In each finger drive of an artificial hand, a 3 mm lead screw turns inside a barrel and draws a nut along. This part closes the barrel's rear end and guides the screw. Datum: a shoulder in the barrel; "ahead" is toward the nut.

- Barrel: M7 x 0.5 thread for 3.8 mm ahead of the shoulder, an 8.06 mm bore behind it.
- Screw: 2.98 mm journal, up to 2,700 rpm. Its collar, 4.2 mm in diameter, lies 1.85 to 2.5 mm ahead and moves up to 0.3 mm further ahead under overload.
- The nut, 6.4 mm across, must stop 2.9 mm ahead, and must never touch the turning collar.
- Disc springs, 8 mm outside, stand on this part 0.9 mm behind the shoulder and press ahead with 360 N, 465 N at most.
- The collar pushes back with up to 260 N.
- It is fitted from behind. 750 a year.

One turned piece is plug, plain bearing, spring seat and end stop. Phosphor bronze suits the stainless screw that runs in it.

The 0.9 mm flange is 8 mm in diameter and lies on the barrel's shoulder. The springs' load goes straight into that ledge: at most 465 / (π/4 x (8² - 7²)) = 39 MPa. The M7 thread has to hold the collar's push, and also its drag, for the collar turns in the unscrewing sense as it pushes. So the thread is set with threadlocker.

The 3.02 mm bore guides the journal over 2.7 mm. Ahead of it a recess, 4.5 mm wide and 1.1 mm deep, takes in the collar. The rim stands 0.4 mm ahead of the collar, and still 0.1 mm after the screw has moved by 0.3. So the nut always meets a fixed face and can't jam against a turning one.

A 1 mm relief behind the thread lets the flange seat fully. A slot across the rear, 1 mm wide and 0.4 mm deep, takes a forked driver, which straddles the screw's tail.

The model, in CadQuery:

```python
"""Screw bush. Closes the barrel, guides the screw and backs the disc springs. The nut meets its fixed rim, not the turning collar, so that it can't jam there.
The barrel's shoulder is at z = 52.8, and ahead is -z."""

import cadquery as cq

CLEVIS_X = 2.5
HOUSING_REAR = 58.3
NUT_END = 27.6
STROKE = (-2.3, 19.8)
DISC_SPRING, LANDING_GAP = (8, 3.2, 0.5, 0.7), 0.3  # DIN 2093: outside, bore, thickness, height; the gap is how far the screw can move ahead
GEAR_X = HOUSING_REAR + LANDING_GAP
THRUST_BEARING = (3, 8, 3.5)  # F3-8M: bore, outside, height
BUSH_THREAD, BUSH_FLANGE, BUSH_RECESS, BUSH_SLOT, COLLAR_ROOM, BUSH_BORE = 7, 0.9, 1.1, 0.4, 4.5, 3.02
RELIEF = 1  # between a fine thread and its shoulder

BUSH_X, THRUST_X = CLEVIS_X + STROKE[1] + NUT_END, GEAR_X - THRUST_BEARING[2]
BUSH_END = THRUST_X - 2 * DISC_SPRING[3]
BUSH_SEAT = BUSH_END - BUSH_FLANGE

r, flange, bore, floor = BUSH_THREAD / 2, THRUST_BEARING[1] / 2, BUSH_BORE / 2, BUSH_X + BUSH_RECESS
bush = (
    cq.Workplane("XZ")
    .polyline([
        (COLLAR_ROOM / 2, BUSH_X),
        (r - 0.35, BUSH_X),
        (r, BUSH_X + 0.35),
        (r, BUSH_SEAT - RELIEF),
        (r - 0.35, BUSH_SEAT - RELIEF),
        (r - 0.35, BUSH_SEAT),
        (flange, BUSH_SEAT),
        (flange, BUSH_END),
        (bore, BUSH_END),
        (bore, floor),
        (COLLAR_ROOM / 2, floor),
    ])
    .close()
    .revolve(360, (0, 0), (0, 1))
)
slot = cq.Workplane("XY", origin=(0, 0, BUSH_END)).rect(1, 10).extrude(-BUSH_SLOT)  # for the driver

result = bush.cut(slot)
```
